A drone's propellers are each held down by a smooth cap that a dealer can take off, four to a craft and 12,000 a year. From the top face of the propeller's hub, which is 13.2 mm across with a central hole of up to 5.3, a 2 mm shaft stands up 4.1 with an M2 thread along all of that length and a nylon locking patch on it, and its bright tip should show; the propeller pulls up against the cap with 1.4 N, turns both ways at up to 30,000 rpm in air, and is often wet with sea water.

The cap is really a nut with a fairing round it. In moulded polycarbonate an M2 thread would wear with repeated removal, so a boss in the middle takes a threaded metal insert, 3 mm across and 3 long. The shaft's thread passes right through it, and its patch keeps the cap from working loose in either direction. Tightening the cap pulls the insert down toward the boss's open end, over the hub's open hole, and in a hole of 3.0, its own size, it would have nothing to bite into. The hole is therefore 2.7 across, and the insert is set in hot, so that its knurl sinks 0.15 into the plastic all round. If the insert's maker gives another size for the hole, that one is used.

The boss is 5.6 across, just wider than the hub's hole, and ends 0.1 short of the cap's rim. The rim is 13.7 outside and 1.1 thick, and bears near the hub's edge, where it steadies the propeller best. A boss level with the rim would take the thread's pull first, and one moulded a few hundredths too long would lift the rim off the hub. The insert's hole is 3.0 deep from the boss's end, so the insert doesn't stand out into the gap.

The outside rises straight for 1.2 mm, then curves in to a flat of 4.2 at the top, 4.0 above the hub. The shaft's tip stands 0.1 proud of it in a 2.2 hole. Everything is round about the shaft, which keeps the rotor in balance, and the hollow between boss and skirt keeps the walls even for moulding.

The model, in build123d:

```python
"""Spinner. The hub's top face, on which it sits, is at z = 6.9; the shaft points up along +z."""

from build123d import *

INSERT_HOLE_D = 2.7                         # the insert is 3 across, and is set in hot
SHORT_INSERT_L = 3
SHAFT_D = 2
SHAFT_TOP = 11
HUB_Z = 3.4
HUB_H = 3.5
SPINNER_D, SPINNER_FLANK, SPINNER_EYE_D = 13.7, 1.2, 4.2
SPINNER_WALL, SPINNER_BOSS_D = 1.1, 5.6
SPINNER_BOSS_GAP = 0.1                      # the boss ends this far short of the rim, so that the rim bears on the hub

r, eye, boss = SPINNER_D / 2, SPINNER_EYE_D / 2, SPINNER_BOSS_D / 2
base, top = HUB_Z + HUB_H, SHAFT_TOP - 0.1
boss_end = base + SPINNER_BOSS_GAP
with BuildPart() as spinner:
    with BuildSketch(Plane.XZ):
        with BuildLine():
            Polyline((eye + 0.2, top - 0.3), (eye, top), (SHAFT_D / 2 + 0.1, top), (SHAFT_D / 2 + 0.1, boss_end + SHORT_INSERT_L), (INSERT_HOLE_D / 2, boss_end + SHORT_INSERT_L),
                     (INSERT_HOLE_D / 2, boss_end), (boss, boss_end), (boss, top - 0.5 - SPINNER_WALL))
            RadiusArc((boss, top - 0.5 - SPINNER_WALL), (r - SPINNER_WALL, base + SPINNER_FLANK - 0.4), 5)
            Polyline((r - SPINNER_WALL, base + SPINNER_FLANK - 0.4), (r - SPINNER_WALL, base), (r, base), (r, base + SPINNER_FLANK))
            RadiusArc((r, base + SPINNER_FLANK), (eye + 0.2, top - 0.3), -6)
        make_face()
    revolve(axis=Axis.Z)

result = spinner.part
```
